- The running surface of a 200 mm caster wheel: quiet, and unable to go flat.
- Datum: wheel axis and middle plane.
- Core: a part-cured rubber ring that this part bonds to. Bore radius 47.2, outer radius 86, 24 wide, 22 at the outside, with 4 mm corners.
- Rim, in two halves pressed together: seat radius 49, rising to 51 at 13.2 from the middle; then flanks at 46 degrees up to lips at radius 59.5, 22 out. The lips' cut edges are at radius 63.5.
- Fork legs: inner faces 29 from the middle.
- It must neither creep nor roll off, and no glue is wanted.
- 2,010 N at 4 km/h, door sills of 10 mm.
- -15 to +50 °C, wet concrete.
- Width wanted: 46 to 54 mm.
- 100,000 a year.

Natural rubber of 80 Shore A carries the load and still runs quietly. It is compression moulded over the core, which leaves a layer of 14 mm under the tread and up to 13 at the sides. Layers this thin cure quickly.

The grip comes from shape. The foot is moulded 1.8 mm smaller in radius than the rim's seat, a stretch of 1.8 / 47.2 = 3.8%. Beyond it a bead stands out on each side, and the rim's lips pinch it when the halves close. Behind the bead the wall steps back, so the lip's cut edge stands clear.

As moulded the tyre is 200 mm across and 48.8 wide, 4.6 mm from each leg. It will grow somewhat when stretched on.

The tread is gently crowned, with a band 6 mm wide and 0.7 high in the middle, between two knurled rows. The sidewalls carry four fine ribs and a ring of serrations. Knurl and serrations are only 0.2 mm high, so they strip from the mould.

The part in FreeCAD (millimetres):

```python
"""Tyre. Moulded over the core, with ribs and a ring of fine serrations on both sidewalls, and a band between two knurled rows round the tread.
Drawn as moulded: the rim stretches its foot and pinches a bead under each lip, whose cut edge stands clear over the heel."""

import math

import FreeCAD as App
import Part
from FreeCAD import Vector

WHEEL_R = 100
TREAD_Z, TREAD_BEND, SHOULDER, SHOULDER_BEND = 9.5, 20, (98, 15.5), 6
BULGE, BULGE_BEND, TYRE_HEEL = (73, 26), 15, (62.5, 19)
RIB_R, RIB_PITCH, RIB_COUNT, RIB_D = 81, 3, 4, 1.2
BAND_W, BAND_H, BAND_EDGE = 6, 0.7, 0.4
LAND_R, LAND_W, LAND_Z = 75.5, 8.5, 24.2
SERRATION_L, SERRATION_COUNT = 8, 420
KNURL_Z, KNURL_L, KNURL_SLANT, KNURL_COUNT = 5, 3.6, 35, 380
RIDGE_W, RIDGE_H, RIDGE_ROOT = 1, 0.2, 0.05
CORE_R, CORE_W, CORE_TAPER, CORE_BEND = 86, 24, 1, 4  # the solid tyre is cured in two layers, each under 25 thick
SQUEEZE = 1.8  # the tyre's foot is moulded so much fuller than the rim's seat, flanks and lips
TYRE_BEAD, BEAD_BEND = (59.7, 24.6), 2
RIM_T = 2
RIM_BEND = 3
RIM_SEAT_R = 49
RIM_KNEE = (51, 13.2)
TYRE_SEAT, TYRE_KNEE = (RIM_SEAT_R - SQUEEZE, RIM_T), (RIM_KNEE[0] - SQUEEZE, RIM_KNEE[1] + SQUEEZE / 3)
TREAD_R = WHEEL_R - BAND_H

ORIGIN, X_AXIS, Y_AXIS, Z_AXIS = Vector(0, 0, 0), Vector(1, 0, 0), Vector(0, 1, 0), Vector(0, 0, 1)


def rounded(corners):
    """The edges of an outline through the corners, rounded at each but the first and last by its own radius."""
    points = [Vector(c[0], 0, c[1]) for c in corners]
    edges, last = [], points[0]
    for before, point, after, corner in zip(points, points[1:], points[2:], corners[1:-1]):
        bend = corner[2]
        back, on = (before - point).normalize(), (after - point).normalize()
        angle = back.getAngle(on) / 2
        start = point + back * (bend / math.tan(angle))
        middle = point + (back + on).normalize() * (bend / math.sin(angle) - bend)
        end = point + on * (bend / math.tan(angle))
        edges += [Part.LineSegment(last, start).toShape(), Part.Arc(start, middle, end).toShape()]
        last = end
    return [*edges, Part.LineSegment(last, points[-1]).toShape()]


def core_section():
    """Its bore lies on the rim's seat, and its sides taper outward."""
    (r0, z0), (r1, z1), side = TYRE_SEAT, TYRE_KNEE, CORE_W / 2
    half = [(r0 + (r1 - r0) * (side - z0) / (z1 - z0), side), (CORE_R, side - CORE_TAPER, CORE_BEND)]
    return [*[(r, -z, *bend) for r, z, *bend in half], *reversed(half)]


def turned(edges):
    """The solid that a closed outline sweeps round the wheel's axis."""
    return Part.Face(Part.Wire(edges)).revolve(ORIGIN, Z_AXIS, 360)


def rib(r, z):
    """A round rib, with its flat back sunk in the sidewall."""
    left, top, bottom = Vector(r - RIB_D / 2, 0, z), Vector(r, 0, z + RIB_D / 2), Vector(r, 0, z - RIB_D / 2)
    return turned([Part.Arc(left, top, bottom).toShape(), Part.LineSegment(bottom, left).toShape()])


def ridge(length):
    """One line of the serrations or of the knurl, along x, with its root sunk in the face that carries it."""
    x = -length / 2
    left = Vector(x, -RIDGE_W / 2, -RIDGE_ROOT)
    right = Vector(x, RIDGE_W / 2, -RIDGE_ROOT)
    profile = Part.makePolygon([left, right, Vector(x, 0, RIDGE_H), left])
    return Part.Face(profile).extrude(Vector(length, 0, 0))


def ring(line, radius, z, count):
    """Copies of the line, evenly spaced round the wheel's axis."""
    first = line.translated(Vector(radius, 0, z))
    return [first.rotated(ORIGIN, Z_AXIS, i * 360 / count) for i in range(count)]


def both_sides(shapes):
    """The shapes, and the same again on the wheel's other side."""
    return [*shapes, *[s.rotated(ORIGIN, X_AXIS, 180) for s in shapes]]


core = core_section()
half = [core[-1], (*TYRE_KNEE, RIM_BEND), (*TYRE_BEAD, BEAD_BEND), (*TYRE_HEEL, BEAD_BEND),
        (*BULGE, BULGE_BEND), (*SHOULDER, SHOULDER_BEND), (TREAD_R, TREAD_Z, TREAD_BEND)]
slope = (SHOULDER[1] - BULGE[1]) / (SHOULDER[0] - BULGE[0])
ribs = [RIB_R + i * RIB_PITCH for i in range(RIB_COUNT)]
serrations = ring(ridge(SERRATION_L), LAND_R, LAND_Z, SERRATION_COUNT)
slanted = ridge(KNURL_L).rotated(ORIGIN, Y_AXIS, 90).rotated(ORIGIN, X_AXIS, KNURL_SLANT)
knurl = ring(slanted, TREAD_R, KNURL_Z, KNURL_COUNT)

band_foot = [(WHEEL_R - BAND_W, -BAND_W / 2), (WHEEL_R - BAND_W, BAND_W / 2)]
band_top = [(WHEEL_R, -BAND_W / 2, BAND_EDGE), (WHEEL_R, BAND_W / 2, BAND_EDGE)]
band = turned(rounded([band_foot[0], *band_top, band_foot[1]]) + rounded(band_foot[::-1]))

land_base, land_h = Vector(0, 0, CORE_W / 2), LAND_Z - CORE_W / 2
land = Part.makeCylinder(LAND_R + LAND_W / 2, land_h, land_base).cut(
    Part.makeCylinder(LAND_R - LAND_W / 2, land_h, land_base)
)

body = turned(rounded([*half, *[(r, -z, *bend) for r, z, *bend in reversed(half)]]) + rounded(core))
sidewall = [land, *[rib(r, BULGE[1] + (r - BULGE[0]) * slope) for r in ribs]]
tyre = body.fuse([band, *both_sides(sidewall)])

ridges = both_sides(serrations + knurl)
result = tyre.fuse(ridges)
Part.show(result)
```
